- A door over a mains outlet inside a biosafety cabinet. It keeps splashes off while the outlet is not in use. The box behind it does the air sealing.
- There is one on the left wall and one on the right, so 4,000 a year.
- Datum: the centre of the wall opening, on the work-area face. The opening is 80 mm wide and 130 mm high, in 1.5 mm sheet.
- A self-closing hinge has its vertical axis 40 mm behind the centre and 4.5 mm into the work area, on both walls. Its moving leaf is 50 mm high, reaches 22 mm forward of the axis and lies on the door's work-area face.
- A rubber pad stops the door. Its face is 1.5 mm behind the datum face and 28 mm forward of the centre, 40 mm below it on one wall and 40 mm above it on the other.
- A gloved finger opens it 90 degrees with 1 to 2 N.
- Wiped with 70% ethanol, or with bleach and then rinsed.

Ethanol and bleach point to 304 stainless. I cut the door from 1.5 mm sheet, the same thickness as the wall, so when it rests on its pad both faces are flush and a cloth meets only the hinge and the opening tab.

The plate is 78 x 128 mm, which leaves 1 mm all round in the opening. It is symmetrical top to bottom, so one part fits both walls with its hinge at the back.

A flush door gives a glove nothing to hold. A 30 mm wide tab on the front edge is therefore bent 45 degrees into the work area. It stands 14 mm proud and leaves about 13 mm behind its tip for a finger. It sits on the edge opposite the hinge, where the lever is longest. The notch around it is 33 mm wide, so the bend has 1.5 mm free on each side and does not tear the plate.

The hinge leaf is welded on, which leaves no screw heads on the door. Tumbling takes the sharpness off the edges.

The model, in CadQuery:

```python
"""Outlet cover."""

import math

import cadquery as cq

T = 1.5
OUTLET_W = 80
OUTLET_H = 130
TAB_W, TAB_RISE, TAB_ROOT = 30, 14, -34

cover = (
    cq.Workplane("XY")
    .box(OUTLET_W - 2, OUTLET_H - 2, T, centered=(True, True, False))
    .edges("|Z")
    .fillet(2)
)
notch = (
    cq.Workplane("XY")
    .box(TAB_W, TAB_W + 2 * T, T, centered=(False, True, False))
    .translate((TAB_ROOT + 2 - TAB_W, 0, 0))
)

# a gloved finger gets under this tab
slant = T * math.sqrt(0.5)
top_bend = TAB_ROOT - T * math.tan(math.radians(22.5))
tab = (
    cq.Workplane("XZ")
    .polyline([
        (TAB_ROOT - TAB_RISE, -TAB_RISE),
        (TAB_ROOT, 0),
        (TAB_ROOT + 4, 0),
        (TAB_ROOT + 4, T),
        (top_bend, T),
        (TAB_ROOT - TAB_RISE - slant, -TAB_RISE + slant),
    ])
    .close()
    .extrude(TAB_W / 2, both=True)
    .edges(cq.selectors.NearestToPointSelector((TAB_ROOT, 0, 0)))
    .fillet(T)
    .edges(cq.selectors.NearestToPointSelector((top_bend, 0, T)))
    .fillet(2 * T)
)

result = cover.cut(notch).union(tab)
```
